- Keeps dust (IP50) out of a motor where the leads enter a connector.
- Datum: the machined pad under the connector, on the axis of the lead hole.
- Pad: a round seat 23 mm across and 0.8 mm deep, with an 18 mm lead hole through its floor.
- Connector base: flat, 25.7 mm square, with a 16 mm bore. Four M3 screws on a 19.8 mm square pull it down until metal meets metal.
- The leads must not be pinched.
- Surroundings: dry halls, traces of oil, a warm motor.
- Two per motor, 10,000 a year.

Since the base comes down on metal, the seat's depth sets the squeeze and the screws cannot crush the seal. A flat ring 1 mm thick is pressed to 0.8 mm, a fifth of its height, which is enough for dust.

Rubber keeps its volume, so it needs somewhere to go. I make the ring 22.4 mm outside, 0.3 mm short of the seat's wall all round. The bore is 18 mm, level with the lead hole, and what does not fit outside can bulge a little inward. That leaves a sealing band 2.2 mm wide, fully covered by the base.

Nitrile stands traces of oil. Cut from sheet on a steel-rule die, the ring needs no mould.

CAD program (FreeCAD, mm):

```python
"""Connector gasket. z = 0 is its underside, on the seat's floor, 0.8 mm below the pad's face; z points out of the pad."""

import FreeCAD as App
import Part
from FreeCAD import Vector

LEAD_HOLE_D = 18
GASKET_D = 22.4
GASKET_T = 1

inner = LEAD_HOLE_D
outer = GASKET_D
length = GASKET_T

part = Part.makeCylinder(outer / 2, length).cut(Part.makeCylinder(inner / 2, length))

result = part
Part.show(result)
```
